Two small drives tilt a robot's head, one for roll and one for pitch. Join their outputs.

The axes cross at the origin; x left, y rearward.
- Roll output: face at y = -28, looking rearward.
- Pitch output: face at x = 20, looking toward the origin.

Both have a 10 mm pilot, four M2.5 on a 16 mm circle at 45°, and a 3 mm dowel on that circle: at the top for roll, at the rear for pitch. A thin lead passes from one hollow output to the other.

The plates that hold the drives end at y = -24 and begin at x = 16. Each has a 24 mm bore round its axis. The head rolls ±20° and pitches 30° one way and 20° the other.

Peak torque is 4 N m on each axis, and 10 N m about z from the neck drive below. One in each robot, 100 robots a year.

Two 22 mm hubs, each 10 mm thick, reach through the plates' 24 mm bores with 1 mm all round. An angle 5 mm thick and 22 high joins them. Its faces lie at y = -23 and x = 15, so 1 mm stays free to each plate while the head moves.

The 10 N m about z load the web most: 10,000 / (22 x 5² / 6) = 109 MPa. 6061-T6, which yields at about 275, is enough, and costs less than a stronger alloy. The piece is milled from the block.

The inside of the corner stays open. The screw heads reach 7.9 mm from each axis and the web begins at 10 or more, so a key comes straight to every screw. Both pilot bores go right through; they take grommets, and the lead bends from one to the other across the open corner.

The model, in CadQuery:

```python
"""Neck cross."""

import cadquery as cq

LEAD_IN = 0.5
CLEAR = 2.9
DOWEL_D = 3
PILOT = 10  # spigot of the output
OUT_CIRCLE = 16  # bolt circle of the output
THICKNESS = 10

NECK_ROLL = cq.Plane(origin=(0, -28, 0), xDir=(0, 0, 1), normal=(0, 1, 0))
NECK_PITCH = cq.Plane(origin=(20, 0, 0), xDir=(0, 1, 0), normal=(-1, 0, 0))

roll_disc = cq.Workplane("XZ", origin=(0, -18, 0)).circle(11).extrude(THICKNESS)
pitch_disc = cq.Workplane("YZ", origin=(10, 0, 0)).circle(11).extrude(THICKNESS)
elbow = (
    cq.Workplane("XY", origin=(0, 0, -11))
    .moveTo(0, -23)
    .lineTo(15, -23)
    .lineTo(15, 0)
    .lineTo(10, 0)
    .lineTo(10, -18 + 2.05)
    .tangentArcPoint((10 - 2.05, -18), relative=False)
    .lineTo(0, -18)
    .close()
    .extrude(22)
)
piece = roll_disc.union(pitch_disc).union(elbow)

# pilot bores, each with a lead-in chamfer
for face in (NECK_ROLL, NECK_PITCH):
    piece = piece.cut(cq.Workplane(face).circle(PILOT / 2).extrude(THICKNESS))
piece = (
    piece.faces("<Y or >X")
    .edges(cq.selectors.RadiusNthSelector(0))
    .chamfer(LEAD_IN)
)

# dowel holes and screws
for face in (NECK_ROLL, NECK_PITCH):
    dowel = (
        cq.Workplane(face)
        .center(OUT_CIRCLE / 2, 0)
        .circle((DOWEL_D + 0.1) / 2)
        .extrude(4.5)
    )
    screws = (
        cq.Workplane(face)
        .polarArray(OUT_CIRCLE / 2, 45, 360, 4)
        .circle(CLEAR / 2)
        .extrude(THICKNESS)
    )
    piece = piece.cut(dowel).cut(screws)

result = piece
```
